- Four of these arms form a single scissor that lifts a car body of 2,000 kg by 800 mm.
- Three eyes on one line, 900 mm apart. Each takes a turned steel boss, 64 mm in diameter, which is welded in and reamed afterwards.
- The next arm runs alongside, 52 mm away between mid-planes. At least 25 mm must stay open between the two, for fingers.
- At both end eyes, only 49 mm is free above and below the eye's axis when the lift is down. Near the middle, 75 mm is free.
- Worst bending: 6.4 kN across each end eye, held by 12.8 kN the other way at the middle eye.
- Two of the arms also take 55 kN of thrust along one half, with less bending.
- Indoors, many lifts a shift. 480 a year.

Bending peaks at the middle eye: 6.4 kN x 0.9 m = 5.8 kN m. The plate also loses part of its section to the hole there. An arm 130 mm deep and 20 mm thick keeps 49.5 cm³ there, which gives 116 MPa without counting the welded boss. S355 leaves a factor of three.

The moment falls towards the ends, and so does the room. The full depth therefore holds only for 250 mm either side of the middle, then tapers to rounded ends of 46 mm radius.

Flat plate suits this better than box tube. At 20 mm it leaves 32 mm between neighbouring arms, and the laser cuts outline and eyes in one go.

The eyes are 64.3 mm, so the bosses drop in and can be lined up in the jig. Laser accuracy is enough, since the bores that matter are reamed after welding.

The part in OpenSCAD (millimetres):

```openscad
// Scissor arm.

$fn = 96;

ARM_L = 1800;
ARM_T = 20;
ARM_H = 130;
ARM_END_R = 46;
BOSS_D = 64;
ARM_WAIST = 250;  // the arm tapers from here to its ends

module arm_profile() {
    difference() {
        union() {
            polygon([
                [-ARM_L / 2, -ARM_END_R],
                [-ARM_WAIST, -ARM_H / 2],
                [ARM_WAIST, -ARM_H / 2],
                [ARM_L / 2, -ARM_END_R],
                [ARM_L / 2, ARM_END_R],
                [ARM_WAIST, ARM_H / 2],
                [-ARM_WAIST, ARM_H / 2],
                [-ARM_L / 2, ARM_END_R]
            ]);
            for (x = [-ARM_L / 2, ARM_L / 2])
                translate([x, 0])
                    circle(r = ARM_END_R);
        }
        for (x = [-ARM_L / 2, 0, ARM_L / 2])
            translate([x, 0])
                circle(r = BOSS_D / 2 + 0.15);
    }
}

module arm() {
    linear_extrude(height = ARM_T)
        arm_profile();
}

arm();
```
